A robot's thin deck and the raised tail plate behind it need a backbone on the +y side. A separate member serves the other side.

Datum: the centre of the deck's top; x back, z up.

- The deck is flat and 3 mm thick. Track tops pass at z = -32. Blind rivets, 4.8 mm, come from above at x = -197, -130, -58, -38, 35 and 55, on a line through (-215, 19.7) and (85, 159.6).
- The 1 mm tail plate rises at 7°, curves upward from x = 308, and ends at x = 573, z = 253, sloping at 53.5°. One rivet fits near (325, 205), another close to the tip.
- A bracket, riveted from below, joins both members at the tip, 12 mm off centre.
- The umbilical pulls back with 50 N on this side, 308 mm up.
- The tool weighs 18 kg, at x = -230.
- Outdoors; 25 a year.

A long member with loads at both ends should be light and stiff both ways, so I use a 20 × 1 mm tube of 6061, bent and drilled. Its centre runs at z = -13, flat against the deck and 9 mm above the tracks.

From (85, 159.6) it rises at about 10° until it touches the tail's curve. It then turns inward and up under the tip's slope. Its two bends, of 150 mm radius, lie in one plane, so the tube needn't be rotated between them.

The worst bending is at the last deck rivets: 50 N × 321 mm / 270 mm³ = 59 MPa, and more beside the rivet's hole.

Ten 4.9 mm holes take the rivets: six for the deck, two for the tail and two underneath for the bracket. Each goes through one wall only. The tail's two are where the tube touches the curve and 32 mm from its end.

CAD program (CadQuery, mm):

```python
"""Far spar."""

import math
import cadquery as cq

RIVET_HOLE = 4.9
DECK_T = 3
TAIL_T = 1
NOSE = (-284, 21)
SHOULDER = (-118, 214)
ARM_Y = 130
ARM_TIP_X = NOSE[0] + (SHOULDER[0] - NOSE[0]) * (ARM_Y - NOSE[1]) / (SHOULDER[1] - NOSE[1])
TAIL_LIFT, TAIL_BEND_R, TAIL_RUN, TAIL_ROLL, TAIL_ROLL_R, TAIL_SLOPE = 7, 4, 309, 46.5, 270, 134
SPAR_D, SPAR_WALL, SPAR_BEND_R, SPAR_Y, SPAR_SPLAY = 20, 1, 150, 120, 25  # SPAR_Y where x = 0
SPAR_NOSE_X, SPAR_KNEE_X, SPAR_SHORT, SPAR_END_Y = -215, 85, 25, 12
DECK_RIVETS_X, TAIL_RIVET_BACK, TIP_RIVETS_BACK = (-197, -130, -58, -38, 35, 55), 32, (20, 52)


def polar(radius, degrees, centre=(0, 0)):
    return centre[0] + radius * math.cos(math.radians(degrees)), centre[1] + radius * math.sin(math.radians(degrees))


def stations(start, heading, legs, t):
    """Place and heading of a sheet's underside at the start and after each leg: a length, or a bend (angle, inner radius) that folds up if positive."""
    out = [(start, heading)]
    for leg in legs:
        if isinstance(leg, tuple):
            angle, r = leg
            radius = r + t if angle > 0 else -r
            start, heading = polar(radius, heading + angle - 90, polar(radius, heading + 90, start)), heading + angle
        else:
            start = polar(leg, heading, start)
        out.append((start, heading))
    return out


TAIL_LEGS = ((ARM_TIP_X - 1, 0), 0, [2 - ARM_TIP_X, (TAIL_LIFT, TAIL_BEND_R), TAIL_RUN, (TAIL_ROLL, TAIL_ROLL_R), TAIL_SLOPE], TAIL_T)
TAIL_TIP = stations(*TAIL_LEGS)[-1]
ROLL_START, SPAR_REACH, SPAR_KNEE = stations(*TAIL_LEGS)[3], TAIL_ROLL_R + TAIL_T + SPAR_D / 2, (SPAR_KNEE_X, -DECK_T - SPAR_D / 2)
ROLL_CENTRE = polar(TAIL_ROLL_R + TAIL_T, TAIL_LIFT + 90, ROLL_START[0])
SPAR_RISE = math.degrees(math.atan2(ROLL_CENTRE[1] - SPAR_KNEE[1], ROLL_CENTRE[0] - SPAR_KNEE[0]) - math.asin(SPAR_REACH / math.dist(ROLL_CENTRE, SPAR_KNEE)))
SPAR_TOUCH = polar(SPAR_REACH, SPAR_RISE - 90, ROLL_CENTRE)
SPAR_ELBOW = polar(SPAR_REACH * math.tan(math.radians(TAIL_TIP[1] - SPAR_RISE) / 2), SPAR_RISE, SPAR_TOUCH)
SPAR_END = polar(-SPAR_SHORT, TAIL_TIP[1], polar(SPAR_D / 2, TAIL_TIP[1] - 90, TAIL_TIP[0]))


def on_spar(x, z, side):
    """Both bends lie in one plane, which leans inward."""
    splayed, splayed_end = (SPAR_Y + v * math.tan(math.radians(SPAR_SPLAY)) for v in (x, SPAR_END[0]))
    return cq.Vector(x, side * (splayed - (splayed_end - SPAR_END_Y) * (z - SPAR_KNEE[1]) / (SPAR_END[1] - SPAR_KNEE[1])), z)


def spar_corners(side):
    return [on_spar(*at, side) for at in ((SPAR_NOSE_X, SPAR_KNEE[1]), SPAR_KNEE, SPAR_ELBOW, SPAR_END)]


def spar_path(side):
    """Centre line of a spar, its corners rounded to the bend radius."""
    corners = spar_corners(side)
    headings = [(b - a).normalized() for a, b in zip(corners, corners[1:])]
    edges, at = [], corners[0]
    for corner, before, after in zip(corners[1:], headings, headings[1:]):
        setback = SPAR_BEND_R * math.tan(before.getAngle(after) / 2)
        bend_start, bend_end = corner - before * setback, corner + after * setback
        edges += [cq.Edge.makeLine(at, bend_start), cq.Edge.makeTangentArc(bend_start, before, bend_end)]
        at = bend_end
    edges.append(cq.Edge.makeLine(at, corners[-1]))
    return cq.Wire.assembleEdges(edges)


def skin_plane(at, slope):
    x, z = polar(1, slope + 90)
    outward = cq.Vector(x, 0, z)
    return cq.Plane(at + outward * (SPAR_D / 2), (0, 1, 0), outward)


def spar_holes(side):
    """Frames on a spar's skin, z outward, for the rivets of deck, tail and tip bracket."""
    elbow, end = spar_corners(side)[2:]
    back = (elbow - end).normalized()
    centres = ([(on_spar(x, SPAR_KNEE[1], side), 0) for x in DECK_RIVETS_X], [(on_spar(*SPAR_TOUCH, side), SPAR_RISE), (end + back * TAIL_RIVET_BACK, TAIL_TIP[1])],
               [(end + back * far, TAIL_TIP[1] + 180) for far in TIP_RIVETS_BACK])
    return [[skin_plane(at, slope) for at, slope in row] for row in centres]


side = 1

start, knee = spar_corners(side)[:2]
part = (
    cq.Workplane(cq.Plane(start, normal=knee - start))
    .circle(SPAR_D / 2)
    .circle(SPAR_D / 2 - SPAR_WALL)
    .sweep(spar_path(side))
)
for frame in sum(spar_holes(side), []):
    part = part.cut(cq.Workplane(frame).circle(RIVET_HOLE / 2).extrude(-SPAR_D / 4))

result = part
```
